Two forks must be joined so that each can swing 50° either way, in planes at right angles. Both forks are alike: 20 mm round, a gap of 10 mm, ears rounded 6 mm about a 6 mm steel pin, and a throat floor 6.7 mm from the pin's axis. Design the piece between them that both pins pass through. It sits in the tow line of a pipe inspection tool and may be pulled with 3,730 N when the tool jams. There is seawater or oil all round and nobody greases it. Keep the pins as close together as the swing allows. We make 40 a year.

The piece is its own plain bearing, so it is phosphor bronze, milled from bar and reamed for both pins. It needs no bushes. Under the full pull each bore carries 3,730 / (6 × 9.9) = 63 MPa.

The pins cross 8 mm apart. At that distance an ear of one fork meets the other's throat at 52°; at 7 mm it would do so at 47°, too soon. The bores keep 2 mm of bronze between them.

The block is 9.9 mm wide both ways, which leaves 0.1 in the 10 mm gap. Each end is rounded 6.5 mm about its own pin, so it turns past the throat with 0.2 mm to spare and a side load meets the ears near their roots. Beside a bore 39 mm² remain, which the pull loads with 97 MPa.

The part in OpenSCAD (millimetres):

```openscad
// Block. The cross of a universal joint, and its plain bearing.

$fn = 96;

FORK_D = 20;
CROSS_PIN = 6;
CROSS_OFFSET = 8;
BLOCK_W = 9.9;
BLOCK_END = 6.5;
eps = 0.01;

// The end is round about its pin, so that a side load meets the fork's ears at their roots.
module block_side() {
    rotate([90, 0, 0])
        linear_extrude(2 * BLOCK_END, center = true)
            intersection() {
                union() {
                    circle(BLOCK_END);
                    translate([-BLOCK_END, 0])
                        square([2 * BLOCK_END, FORK_D]);
                }
                square([BLOCK_W, 2 * FORK_D], center = true);
            }
}

module pin_hole() {
    cylinder(d = CROSS_PIN, h = BLOCK_W + 2 * eps, center = true);
}

module block() {
    difference() {
        // Each side's round end closes the other's open one.
        intersection() {
            block_side();
            translate([0, 0, CROSS_OFFSET])
                rotate([180, 0, 90])
                    block_side();
        }
        rotate([90, 0, 0])
            pin_hole();
        translate([0, 0, CROSS_OFFSET])
            rotate([0, 90, 0])
                pin_hole();
    }
}

block();
```
